Four sheet steel trays (floor, two shelves and top of a cabinet) each need support under the middle of their face.

- Trays: 772 to 800 mm long, 346 to 400 mm deep, face 0.8 mm thick, carried at their ends.
- Room under the face: 18 mm deep and 770 mm long in the tightest trays. Lips along the edges leave the middle open from below, over a length of 742 mm in the floor and 750 mm or more in the others.
- The same piece must fit all four.
- Load: 200 N (about 20 kg) spread over the tray, which may sag 3 mm.
- It is joined to the underside of the face before coating and must leave no mark on top that a coat would not hide.
- 12,000 a year.

The cheapest deep section from thin sheet is a hat, so I fold one from 0.8 mm DC01. It has no holes, so the blank is simply sheared from coil. It is spot welded under the tray and powder coated with it.

The crown is 40 mm wide and the section 15 mm deep, which stays inside the 18 mm of room. Brims of 12 mm on each side leave about 11 mm flat for the spot welds.

The middle line of an evenly loaded face takes about five eighths of the load, or 125 N. The hat alone has I near 2,800 mm⁴ and would sag 5 x 125 x 770³ / (384 x 210,000 x 2,800) = 1.3 mm. Joined to the face it is stiffer.

It is 748 mm long and fits every tray. The floor's end lips stand only 742 mm apart, so there it goes in aslant and is turned straight behind them. Its ends stop short of the tray's end walls, and the face carries the load over that last stretch.

CAD program (FreeCAD, mm):

```python
"""Stiffener. Hat section under the middle of a tray."""

import FreeCAD as App
import Part
from FreeCAD import Vector

SHEET = 0.8
HAT_L, HAT_W, HAT_H, HAT_BRIM = 748, 40, 15, 12  # stiffener

half = [
    (HAT_W / 2, -HAT_H),
    (HAT_W / 2, -SHEET),
    (HAT_W / 2 + HAT_BRIM, -SHEET),
    (HAT_W / 2 + HAT_BRIM, 0),
    (HAT_W / 2 - SHEET, 0),
    (HAT_W / 2 - SHEET, SHEET - HAT_H),
]
points = [Vector(-HAT_L / 2, y, z) for y, z in half + [(-y, z) for y, z in half[::-1]]]
profile = Part.Face(Part.makePolygon(points + points[:1]))
hat = profile.extrude(Vector(HAT_L, 0, 0))


def bends(shape, heights):
    """Lengthwise edges at the given heights, without those at the brim's rim."""
    edges = []
    for edge in shape.Edges:
        c = edge.CenterOfMass
        if abs(c.x) < 1 and abs(c.y) < HAT_W / 2 + SHEET:
            if any(abs(c.z - z) < 0.01 for z in heights):
                edges.append(edge)
    return edges


# The inside radius of a bend is the sheet's thickness
hat = hat.makeFillet(SHEET, bends(hat, (-SHEET, SHEET - HAT_H)))
hat = hat.makeFillet(2 * SHEET, bends(hat, (-HAT_H, 0)))

result = hat
Part.show(result)
```
